Three fixed contacts of a 10 kV breaker stand on post insulators 130 long, and I need the beam that carries those insulators. We build 300 a year, one in each cell.

From the cell's centre line (x), front face (y) and the ground (z): the insulators' feet lie at y = 1,258, z = 280, x = 0 and ±210, each with an M12 insert that is bolted from behind. The beam ends at two legs, whose inner faces are at x = ±350. They cover y = 1,258 to 1,298 and end at z = 315.

Live earthing knives stand in front and below, up to y = 1,146 and z = 207.5. They need 120 of air to any earthed metal. The earthing switch's arms swing underneath, up to z = 240.

Plugging in the truck pushes each contact back with 1,300 / 6 = 217 N. In a short circuit an outer insulator's tip is pushed sideways with 0.9 kN.

The knives decide this beam's height. It is a channel of 4 mm S235, 700 long, with a 70 web and 40 flanges, laser-cut, bent, and welded between its legs.

The lower bend has an outside radius of 8, about a centre at y = 1,266, z = 253. From the knife's corner that leaves √(120² + 45.5²) - 8 = 120.3 of air. An 80 web would leave 118.6, which is too little.

The web faces forward, so the insulators stand on a flat face, and the flanges point away from the live parts. The open back gives a spanner access to the M12 bolts, in 13.5 holes.

The short circuit is the worst load: 0.9 kN x 130 = 117 N m of bending in the beam. At a bolt hole the section modulus is about 3.0 cm³, so the stress is 39 MPa. The 40 flanges give most of that stiffness and match the legs' depth.

CAD program (OpenSCAD, mm):

```openscad
// Contact beam. Its origin is the middle of the web's front face, at x = 0, y = 1,258, z = 280 in the cell.
// Here x runs as in the cell, y points up and z points to the cell's front.

$fn = 96;

POLE_PITCH = 210;  // 12 kV breaker trucks
PHASES = [-POLE_PITCH, 0, POLE_PITCH];
CLEAR_12 = 13.5;  // clearance hole for M12
PLATE_T = 4;
BEAM_FLANGE = 40;
// half the length, between the legs, and the web, which keeps 120 of air to the earthing knives
CONTACT_BEAM_X = 350;
CONTACT_BEAM_W = 70;
eps = 0.01;

half = CONTACT_BEAM_X;
web = CONTACT_BEAM_W;

// A rectangle from y = low to y = high, its two upper corners rounded.
module round_topped(width, low, high, r) {
    hull() {
        for (side = [-1, 1])
            translate([side * (width / 2 - r), high - r])
                circle(r);
        translate([-width / 2, low])
            square([width, high - r - low]);
    }
}

// A bent channel along x, its web on z = 0 and its flanges toward -z.
// The inside radius of each bend is one thickness.
module channel(length, web, flange, t) {
    rotate([90, 0, 90])
        linear_extrude(length, center = true)
            difference() {
                round_topped(web, -flange, 0, 2 * t);
                round_topped(web - 2 * t, -flange - eps, -t, t);
            }
}

difference() {
    channel(2 * half, web, BEAM_FLANGE, PLATE_T);
    for (x = PHASES)
        translate([x, 0, -PLATE_T - eps])
            cylinder(d = CLEAR_12, h = PLATE_T + 2 * eps);
}
```
